Four round silicone leads pass through the edge of a sealed electronics cover on an electric unicycle. They have plugs on their ends, so they cannot be threaded through a closed hole. Two of these parts, one below the leads and one above, must close the gap round them.

The gap is a notch in the cover's 2 mm wall: 24.2 mm wide at its open side, narrowing by 3° on each side, and 6.9 mm high once the cover is shut on the sponge gasket beneath. Leads are 2.4, 3 or 3.6 mm thick in varying mixes, and any lead may lie in any place. Along the leads there is 7 mm free on each side of the wall's middle.

Spray from the wheel reaches the outside (IP65), at -10 to 45 °C. The cover is opened for service, so the leads must lift out again. Three pairs go into each machine: 300,000 pieces a year.

The leads have to be laid in from the side, so the seal splits through their centres and both halves are the same piece. One die then cuts them all from sponge sheet.

Each half is 4.6 mm high, so a pair stands 9.2 mm free and is squeezed to 6.9 mm by the cover. At the split it is 25.6 mm wide, almost 2 mm more than the notch there, and so presses on the sides too. It is 6 mm long, three times the wall it sits in.

Four half-round grooves of 2.2 mm diameter take the leads. That is 0.2 mm under the thinnest lead, so the sponge grips every size all round and the mix does not matter. At a pitch of 5.4 mm, 1.8 mm of sponge remains between two of the thickest leads.

Closed-cell nitrile sponge gives way to a 3.6 mm lead without lifting the cover.

CAD program (FreeCAD, mm):

```python
"""Lead seal. One of two like halves, between which the leads are laid."""

import FreeCAD as App
import Part
from FreeCAD import Vector

SEAL_WIDTH = 24
SEAL_LENGTH = 6
SEAL_HOLES = (-8.1, -2.7, 2.7, 8.1)
LIGHT_D = 2.4
SEAL_BORE = LIGHT_D - 0.2  # the sponge grips even the thinnest lead all round
SEAL_HIGH = 9.2

bottom = -SEAL_LENGTH / 2
corners = [
    Vector(SEAL_WIDTH / 2 + 0.8, 0, bottom),
    Vector(SEAL_WIDTH / 2 + 0.5, SEAL_HIGH / 2, bottom),
    Vector(-SEAL_WIDTH / 2 - 0.5, SEAL_HIGH / 2, bottom),
    Vector(-SEAL_WIDTH / 2 - 0.8, 0, bottom),
]
seal = Part.Face(Part.makePolygon(corners + corners[:1])).extrude(Vector(0, 0, SEAL_LENGTH))

# the two long edges at the top of the profile
long_edges = [e for e in seal.Edges if abs(e.CenterOfMass.z) < 1e-6 and e.CenterOfMass.y > SEAL_HIGH / 4]
seal = seal.makeFillet(0.5, long_edges)

holes = [Part.makeCylinder(SEAL_BORE / 2, SEAL_LENGTH + 2, Vector(x, 0, bottom - 1)) for x in SEAL_HOLES]
seal = seal.cut(holes)

result = seal
Part.show(result)
```
